- Drives the bow of a robot's trunk through a bronze worm wheel, and should hold the trunk when the motor is off.
- Wheel: module 2, 45 teeth, right hand, for a single-start worm of 24 mm pitch diameter; centre distance 57 mm.
- Wheel torque: 56 N m rated, 90 N m peak, in both directions. Speed at the wheel: 26 degrees a second.
- Datum: the wheel's mid-plane, z along the worm, upward.
- Bearings: two angular contact, 12 x 28 x 8 mm, with their inner faces at z = ±35.5. The inner rings are 17.1 mm outside.
- Motor, from below: an 8 mm shaft that ends at z = -43, with a 3.2 mm cross hole at z = -50. It may stand slightly out of line.
- Grease, indoors, behind a cover.
- 10 a year.

At peak the wheel pushes the worm along its axis with 90 / 0.045 = 2,000 N, while the flanks slide on bronze. That calls for a hard, smooth thread. The worm is turned from 42CrMo4, with the thread cut on the lathe. The flanks are then hardened and polished, and the journals ground.

A single start gives a lead angle of atan(2 / 24) = 4.8 degrees, low enough to expect it to hold at rest; this is to be tested.

The thread is 40 mm long, and bevelled at both ends so that no thin edge is left. Collars of 16 mm pass the thrust to the inner rings and stay inside their 17.1 mm.

The lower end has an 8.3 mm bore, 15 mm deep. The motor's shaft floats in it, and a 3 mm cross pin passes on torque only. With friction the worm needs about 3.7 N m, which shears the pin with 460 N a side, or 65 MPa.

CAD program (build123d, mm):

```python
"""Waist worm."""

from collections import namedtuple
from math import cos, pi, radians, sin, tan
from build123d import *

FAR = 600  # a cutter of this length passes through anything
LEAD_IN = 0.4
TIGHT = 0.02
CORNER = 3.5  # inside radius that a 6 mm cutter leaves
Motor = namedtuple("Motor", "name sold_as stages pilot shaft reach hold screw circle count grams place", defaults=[None])
PITCH_MOTOR = Motor("Waist pitch gearmotor", "DC geared servo motor 24 V 90 W, planetary 35:1, cross-drilled shaft, with encoder", ((36, 38), (35, 72), (24, 12)), 20, 8, 22, "pin", 4, 28, 3, 640, (3.2, 15))
CROSS_PIN = 3
Bearing = namedtuple("Bearing", "name bore d width inner outer")
B7001 = Bearing("7001", 12, 28, 8, 17.1, 17.3)
PRESSURE_ANGLE, BACKLASH = 20, 0.08  # backlash of each gear in modules
Worm = namedtuple("Worm", "module teeth d face bore length")  # d: pitch diameter of the worm; face and bore: of the wheel
WAIST_WORM = Worm(2, 45, 24, 16, 18, 40)
WORM_BLOCK = (34, 17)
WORM_BLOCK_Z = 27
WORM_END = 56
SHELF_Z = -65
WORM_COLLAR = 16
WORM_SHIM = (20, 0.5)


def sind(angle):
    return sin(radians(angle))


def cosd(angle):
    return cos(radians(angle))


def facing(origin, out, x=None):
    """A work plane on a face, looking out of the metal."""
    return Plane(origin, x_dir=x, z_dir=out) if x else Plane(origin, z_dir=out)


DOWN = (Align.CENTER, Align.CENTER, Align.MAX)
X = Vector(1, 0, 0)
Z = Vector(0, 0, 1)


def spots(points, out):
    return Locations(*[facing(Vector(point), out).location for point in points])


def drill(points, d, depth=None, out=Z):
    """Holes at the points, against the direction out; right through if no depth is given."""
    with spots(points, out):
        Cylinder(d / 2, depth or 2 * FAR, align=DOWN if depth else Align.CENTER, mode=Mode.SUBTRACT)


def outline(points, radius=0.0, discs=(), blend_r=CORNER, plane=Plane.XY):
    """A polygon with rounded corners, joined to discs (x, y, r); inside corners take the cutter's radius."""
    with BuildSketch(plane) as sketch:
        area = sum(a[0] * b[1] - a[1] * b[0] for a, b in zip(points, [*points[1:], points[0]]))
        Polygon(*(points if area > 0 else points[::-1]), align=None)
        for x, y, r in discs:
            with Locations((x, y)):
                Circle(r)
        face, inner, outer = sketch.face(), [], []
        for vertex in face.outer_wire().vertices():
            near = sum(face.is_inside(Vector(vertex) + Vector(cosd(a), sind(a)) * 0.05) for a in range(3, 360, 6))
            (inner if near > 31 else outer if near < 29 else []).append(Vector(vertex))
        for group, r in ((inner, blend_r), (outer, radius)):
            if group and r:
                fillet([v for v in sketch.vertices() if any((Vector(v) - p).length < 1e-4 for p in group)], r)
    return sketch.sketch


def turned(steps, bore=0.0, ends=LEAD_IN):
    """The half section of a stepped round piece, from (diameter, from, to) along z, with its two ends chamfered."""
    points = [(d / 2, z) for d, low, high in steps for z in (low, high)]
    (r0, z0), (r1, z1) = points[0], points[-1]
    if ends:
        points = [(r0 - ends, z0), (r0, z0 + ends), *points[1:-1], (r1, z1 - ends), (r1 - ends, z1)]
    with BuildSketch(Plane.XZ) as sketch:
        Polygon((bore / 2, z0), *points, (bore / 2, z1), align=None)
    return sketch.sketch


def worm_groove(worm):
    """Width of the thread's groove at its root."""
    return worm.module * (pi / 2 + BACKLASH - 2.5 * tan(radians(PRESSURE_ANGLE)))


def cut_worm(worm, neck):
    """Bevels both ends down to the neck's diameter, and cuts the right-hand thread; a groove faces +x at z = 0."""
    lead, root, out = pi * worm.module, worm.d / 2 - 1.25 * worm.module, worm.d / 2 + 1.2 * worm.module
    for way in (1, -1):
        end = way * worm.length / 2
        revolve(outline([(neck / 2, end), (out, end), (out, end - way * (out - neck / 2))], plane=Plane.XZ), Axis.Z, mode=Mode.SUBTRACT)
    low, wide = worm_groove(worm) / 2, worm_groove(worm) / 2 + (out - root) * tan(radians(PRESSURE_ANGLE))
    groove = Face(Wire.make_polygon([(root, 0, -low), (out, 0, -wide), (out, 0, wide), (root, 0, low)]))
    turn = Solid.sweep(groove, Wire([Edge.make_helix(lead, lead, worm.d / 2)]), is_frenet=True)
    turns = int(worm.length / 2 / lead + 0.5) + 1
    for k in range(-turns, turns):
        add(turn.moved(Location((0, 0, k * lead))), mode=Mode.SUBTRACT)


WORM_PIN_Z, COUPLING_PLAY = SHELF_Z + PITCH_MOTOR.place[1], 0.3  # the gearhead's shaft floats in the worm and on the pin, which passes on torque only
WORM_BEARING_Z = WORM_BLOCK_Z + WORM_BLOCK[1] - WORM_SHIM[1] - B7001.width

worm = WAIST_WORM
with BuildPart() as part:
    revolve(turned([(B7001.bore, -WORM_END, -WORM_BEARING_Z), (WORM_COLLAR, -WORM_BEARING_Z, -worm.length / 2), (worm.d + 2 * worm.module, -worm.length / 2, worm.length / 2),
                    (WORM_COLLAR, worm.length / 2, WORM_BEARING_Z), (B7001.bore, WORM_BEARING_Z, WORM_BEARING_Z + B7001.width)]), Axis.Z)
    cut_worm(worm, WORM_COLLAR + 2)
    drill([(0, 0, -WORM_END)], PITCH_MOTOR.shaft + COUPLING_PLAY, 15, -Z)
    drill([(0, 0, WORM_PIN_Z)], CROSS_PIN - TIGHT, out=X)

result = part.part
```
